Design the outer end of a plug-in valve card: it closes the card's window in a control box's rear wall, lets a fitter draw the card by hand with 30 N, and holds the field cable against a 60 N tug straight back. Measured from the card's solder face at mid-height (x towards its parts, y up), the card offers two M3 threads at x 4.6 mm, y ±44.45, a terminal header over x 1.6 to 8.85, 71.35 mm high about y −3, and a 3 mm lamp at x 3.6, y 37.5; the wall takes M3 screws at x 16.04, y ±45, and a 3 mm coding pin at x −1, y 58.5. The window spans x −3.2 to 21 and y ±51, the next card is 30.48 mm away, the case reaches from y −60 to 76, and 800 are needed a year.

Closing, pulling and cable holding all fit in one strip of 1.5 mm DC01, laser cut, bent three times and zinc plated. It is 29.5 mm wide, which covers the window and leaves 1 mm to the next panel.

The top is folded out 22 mm and its lip 9 mm down, a handle with 19 mm of finger room. The pull acts 24 mm above the upper card screw: 30 x 24 / 8.3 mm³ = 87 MPa through the two holes there, against a yield of at least 140.

The foot is folded out 24 mm as a shelf with two 3 × 8 mm slots for a cable tie. A 60 N tug acts 10.3 mm from the lower wall screw and gives 74 MPa. The free corners of lip and shelf are rounded to 3 mm for the hands.

The header's window has 0.5 mm of play all round. Wall screws get 4 mm holes, so the panel settles where the card puts it. The coding pin is a stud clinched into a 3 mm hole.

The model, in CadQuery:

```python
"""Output panel."""

import cadquery as cq

T = 1.5
M3 = 3
M3_CLEAR = 3.4
M3_ROOMY = 4
CARD_W = 100
PCB_T = 1.6
SLOT_PITCH = 30.48
CARD_PLAY = 0.6
HOLDER_W = 6
HOLDER_PITCH = 88.9
LAMP_Y, LAMP_H, LAMP_HOLE, LAMPS = -37.5, 2, 3.6, ("Output", "Input", "Processor", "Supply")
HEADERS = {"Output": (16, 3.81, 3), "Input": (14, 3.5, 3), "Analogue": (10, 3.5, -17.5), "Supply": (2, 5.08, 0)}
HEADER_H = 7.25
HEADER_ENDS = 14.2
DSUBS = {"Processor": (7, 0), "Analogue": (8.8, 23.7)}
DSUB_SIZE = (12.5, 31)
WINDOW_PLAY = 0.5
PANEL_W, PANEL_X, PANEL_FOOT, PANEL_TOP, PANEL_SCREW_X = 29.5, 9, -56, 73, (PCB_T + SLOT_PITCH) / 2
HANDLE_L, HANDLE_LIP, SHELF_L, TIE_SLOT, TIE_PITCH = 22, 9, 24, (3, 8), 14
CODE_Y = 58.5
CODE_X = {"Output": -1, "Input": 4, "Analogue": 9, "Processor": 14, "Supply": 19}
GUIDE_FLOOR = 2.2
POST_L = CARD_W + CARD_PLAY + 2 * GUIDE_FLOOR
CAGE_H = POST_L + 2 * T
TAB_HOLE_Z = 9
TAB_HOLE_PITCH = CAGE_H - 2 * TAB_HOLE_Z


def header_length(kind):
    poles, pitch, _ = HEADERS[kind]
    return (poles - 1) * pitch + HEADER_ENDS


kind = "Output"

windows = [(HEADER_H, header_length(kind), HEADERS[kind][2])] if kind in HEADERS else []
windows += [(*DSUB_SIZE, DSUBS[kind][1])] if kind in DSUBS else []

# Bent sheet: inside radius T, outside radius 2 * T
panel = (
    cq.Workplane("YZ", origin=(PANEL_X, 0, 0))
    .moveTo(PANEL_FOOT, SHELF_L)
    .lineTo(PANEL_FOOT, 2 * T)
    .tangentArcPoint((2 * T, -2 * T))
    .lineTo(PANEL_TOP - 2 * T, 0)
    .tangentArcPoint((2 * T, 2 * T))
    .lineTo(PANEL_TOP, HANDLE_L - 2 * T)
    .tangentArcPoint((-2 * T, 2 * T))
    .lineTo(PANEL_TOP - HANDLE_LIP, HANDLE_L)
    .lineTo(PANEL_TOP - HANDLE_LIP, HANDLE_L - T)
    .lineTo(PANEL_TOP - 2 * T, HANDLE_L - T)
    .tangentArcPoint((T, -T))
    .lineTo(PANEL_TOP - T, 2 * T)
    .tangentArcPoint((-T, -T))
    .lineTo(PANEL_FOOT + 2 * T, T)
    .tangentArcPoint((-T, T))
    .lineTo(PANEL_FOOT + T, SHELF_L)
    .close()
    .extrude(PANEL_W / 2, both=True)
)

# Round the free corners of the shelf and the handle lip
panel = (
    panel.edges()
    .filter(
        lambda e: abs(e.Length() - T) < 1e-6
        and e.Center().z > HANDLE_L - T
        and e.Center().y < PANEL_TOP - 3 * T
    )
    .fillet(2 * T)
)

for w, h, y in windows:
    panel = panel.cut(
        cq.Workplane("XY")
        .center(PCB_T + w / 2, -y)
        .rect(w + 2 * WINDOW_PLAY, h + 2 * WINDOW_PLAY)
        .extrude(T)
        .edges("|Z")
        .fillet(WINDOW_PLAY)
    )

if kind in LAMPS:
    panel = panel.cut(
        cq.Workplane("XY").center(PCB_T + LAMP_H, -LAMP_Y).circle(LAMP_HOLE / 2).extrude(T)
    )

holes = (
    cq.Workplane("XY")
    .pushPoints([(PCB_T + HOLDER_W / 2, side * HOLDER_PITCH / 2) for side in (-1, 1)])
    .circle(M3_CLEAR / 2)
    .extrude(T)
    .pushPoints([(PANEL_SCREW_X, side * TAB_HOLE_PITCH / 2) for side in (-1, 1)])
    .circle(M3_ROOMY / 2)
    .extrude(T)
    # the pin finds a hole in the rear wall only at a slot for this kind of card
    .pushPoints([(CODE_X[kind], CODE_Y)])
    .circle(M3 / 2)
    .extrude(T)
)
panel = panel.cut(holes)

tie_slots = (
    cq.Workplane("XZ", origin=(0, PANEL_FOOT, 0))
    .pushPoints([(PANEL_X + side * TIE_PITCH / 2, SHELF_L - TIE_SLOT[1]) for side in (-1, 1)])
    .slot2D(TIE_SLOT[1], TIE_SLOT[0], 90)
    .extrude(-T)
)
panel = panel.cut(tie_slots)

result = panel
```
